We need the bare board that joins two fans to a host socket; please settle its outline and holes. All distances run back from the mated front edge, on the board's centre line.

The socket is the 38-contact QSFP pattern: edge 16.4 wide, 1.0 thick, with up to 60 N to mate. Behind 8 mm the holder has side walls 20.6 apart. It offers stops on both sides: slots from 18.8 to 23.5 that are open sideways to 18 from the centre line, and rear stops at 26.8, from 7 outward. Hooks come over the side edges between 11.3 and 15.3. The board must float 0.2 each way and is held without screws.

Eight 26 AWG leads arrive from below, four for each fan, 2.6 A in all. Five identity points must be open to strapping by hand. 60,000 a year.

FR4 at 1.0 mm is what the socket takes, routed and bevelled by a board supplier. The front is 16.4 wide, with 0.5 corner chamfers and a 25-degree bevel 0.6 long on both faces, which leaves 0.44 at the tip to enter the springs.

Behind 8 mm the board widens to 20.2, 0.2 clear of each wall. Two ears, 4.3 long in the 4.7 slots, locate it both ways and reach 35.4 across. The rear edge lies 0.2 before its stops. On that edge alone, 2.3 mm a side bears after the 0.8 corner rounds: 60 / 4.6 = 13 MPa.

All other corners have the same 0.8 radius, so one router bit cuts the outline. Lead holes are 0.9 and stand in two mirrored groups of four, one for supply and one for signals. Five 0.5 identity holes run down the middle at 1.9.

The part in OpenSCAD (millimetres):

```openscad
// Card. Its origin lies on the centre line of the underside, 38 behind the mated front edge; y runs to the rear.

$fn = 96;
eps = 0.01;

EAR_SLOT = [-19.2, -14.5];
CARD_T = 1;
CARD_EDGE = 16.4;
CARD_TIP = -38;
CARD_BACK = -11.4;
CARD_W = 20.2;
CARD_SHOULDER = -30;
CARD_SPAN = 35.4;
CARD_EAR = [EAR_SLOT[0] + 0.2, EAR_SLOT[1] - 0.2];
CARD_ROUND = 0.8;
CARD_CHAMFER = 0.5;
BEVEL = 25;
BEVEL_DEPTH = 0.6;
SIGNAL_PADS = [[5.6, -25.4], [3.3, -22], [6.9, -19.6], [4.5, -16.2]];
POWER_PADS = [for (p = SIGNAL_PADS) [-p[0], p[1]]];
ID_PADS = [for (k = [0:4]) [0, -25.6 + 1.9 * k]];
LEAD_HOLE = 0.9;
ID_HOLE = 0.5;

// Runs past the tip by the corner radius, so that the front is trimmed from straight sides
function card_outline() =
    let (
        x = CARD_EDGE / 2,
        w = CARD_W / 2,
        ear = CARD_SPAN / 2,
        half = [
            [x, CARD_TIP - CARD_ROUND], [x, CARD_SHOULDER],
            [w, CARD_SHOULDER], [w, CARD_EAR[0]],
            [ear, CARD_EAR[0]], [ear, CARD_EAR[1]],
            [w, CARD_EAR[1]], [w, CARD_BACK]
        ]
    )
    concat(half, [for (i = [len(half) - 1:-1:0]) [-half[i][0], half[i][1]]]);

module rounded(r) {
    offset(r = r) offset(delta = -r)
        offset(r = -r) offset(delta = r)
            children();
}

// Wedge whose 45 degree flanks chamfer the front corners
module front_chamfer() {
    nose = CARD_EDGE / 2 - CARD_CHAMFER;
    flare = CARD_SPAN / 2;
    polygon([
        [nose - eps, CARD_TIP - eps],
        [nose + flare, CARD_TIP + flare],
        [nose + flare, 0],
        [-nose - flare, 0],
        [-nose - flare, CARD_TIP + flare],
        [-nose + eps, CARD_TIP - eps]
    ]);
}

module holes(points, d) {
    for (p = points) translate(p) circle(d = d);
}

module card() {
    translate([0, 0, -eps])
        linear_extrude(CARD_T + 2 * eps)
            difference() {
                intersection() {
                    rounded(CARD_ROUND) polygon(card_outline());
                    front_chamfer();
                }
                holes(concat(SIGNAL_PADS, POWER_PADS), LEAD_HOLE);
                holes(ID_PADS, ID_HOLE);
            }
}

// Side profile: sets the thickness, the tip and its bevels
module bevel() {
    drop = BEVEL_DEPTH * tan(BEVEL);
    rotate([90, 0, 90])
        linear_extrude(2 * CARD_SPAN, center = true)
            polygon([
                [CARD_TIP, drop], [CARD_TIP + BEVEL_DEPTH, 0],
                [0, 0], [0, CARD_T],
                [CARD_TIP + BEVEL_DEPTH, CARD_T], [CARD_TIP, CARD_T - drop]
            ]);
}

intersection() {
    card();
    bevel();
}
```
